- Seats a 7 kg battery pack on the floor plate of a mobile robot, and keeps it from sliding fore and aft.
- Datum: pack centre on the floor plate; x across the robot, y along it.
- Pack: 212 mm in x, 164 mm in y, 175 mm high; its bottom edges are rounded to 3 mm, which clears an inside bend of 2 mm.
- The floor plate has an opening of 190 x 130 mm under the pack, which this part must close.
- M5 threads in the floor plate at x = ±124, y = ±11 mm. The same screws also clamp the feet of a hold-down on top of this part.
- Frame walls stand at x = ±140 mm.
- The pack's plugs are near its top and must stay free.
- Shock: allow 3 g, about 210 N. Dry, indoors. 400 a year.

A shallow channel does everything asked here: its floor closes the opening and its two lips stop the pack. I cut it from 2 mm DC01 by laser and make two bends.

- **Fit:** the lips stand 165 mm apart inside, 1 mm more than the pack, so it drops in but cannot build up speed before it meets a lip.
- **Height:** the lips rise 20 mm above the tray's floor. That catches the pack low down and leaves its plugs free.
- **Width:** 268 mm leaves 6 mm to each frame wall and takes in the screws at ±124 mm.
- **Support:** the floor laps the opening by 15 mm or more on every side, so the plate's edges carry the pack.

Four 5.5 mm holes take the shared M5 screws, and the hold-down's feet clamp the tray; it needs no fasteners of its own. The ends stay open, since the hold-down's legs stand there. Finish is zinc.

The part in FreeCAD (millimetres):

```python
"""Battery tray. The origin is the brief's datum, but here x runs along the robot, y up and z across it."""

import FreeCAD as App
import Part
from FreeCAD import Vector
import math

Y = Vector(0, 1, 0)
CLEAR = {3: 3.4, 4: 4.5, 5: 5.5, 6: 6.6, 8: 9, 10: 11}  # ISO 273 clearance holes
SHEET_T = 2
WEB_X = 140
BATTERY = (212, 164, 175)
STRAP_SCREWS = [(x, y) for x in (-124, 124) for y in (-11, 11)]


def track(strip, thick, rise):
    """The line that runs rise above a bent strip's underside, from its left tip to its right tip."""
    middle, radius, flat = strip
    x = middle / 2
    y = radius + thick
    r = y - rise
    d = r * math.sqrt(0.5)
    left_tip, left_bend = Vector(-x - r, y + flat, 0), Vector(-x - r, y, 0)
    right_tip, right_bend = Vector(x + r, y + flat, 0), Vector(x + r, y, 0)
    start, end = Vector(-x, rise, 0), Vector(x, rise, 0)
    return [
        Part.LineSegment(left_tip, left_bend).toShape(),
        Part.Arc(left_bend, Vector(-x - d, y - d, 0), start).toShape(),
        Part.LineSegment(start, end).toShape(),
        Part.Arc(end, Vector(x + d, y - d, 0), right_bend).toShape(),
        Part.LineSegment(right_bend, right_tip).toShape(),
    ]


def band(strip, thick):
    """A bent strip seen edge on."""
    middle, radius, flat = strip
    inner = middle / 2 + radius
    outer = inner + thick
    top = radius + thick + flat
    right = Part.LineSegment(Vector(outer, top, 0), Vector(inner, top, 0)).toShape()
    left = Part.LineSegment(Vector(-inner, top, 0), Vector(-outer, top, 0)).toShape()
    a, b = (track(strip, thick, rise) for rise in (0, thick))
    return Part.Face(Part.Wire([*a, right, *reversed(b), left]))


BATTERY_TRAY_W = 2 * WEB_X - 12
BATTERY_TRAY = (BATTERY[1] + 1 - 2 * SHEET_T, SHEET_T, 18)  # middle, bend radius, leg
strip = BATTERY_TRAY
width = BATTERY_TRAY_W
holes = [(y, x, 5) for x, y in STRAP_SCREWS]

p = band(strip, SHEET_T).translated(Vector(0, 0, -width / 2)).extrude(Vector(0, 0, width))
for x, z, size in holes:
    p = p.cut(Part.makeCylinder(CLEAR[size] / 2, SHEET_T + 2, Vector(x, -1, z), Y))

result = p
Part.show(result)
```
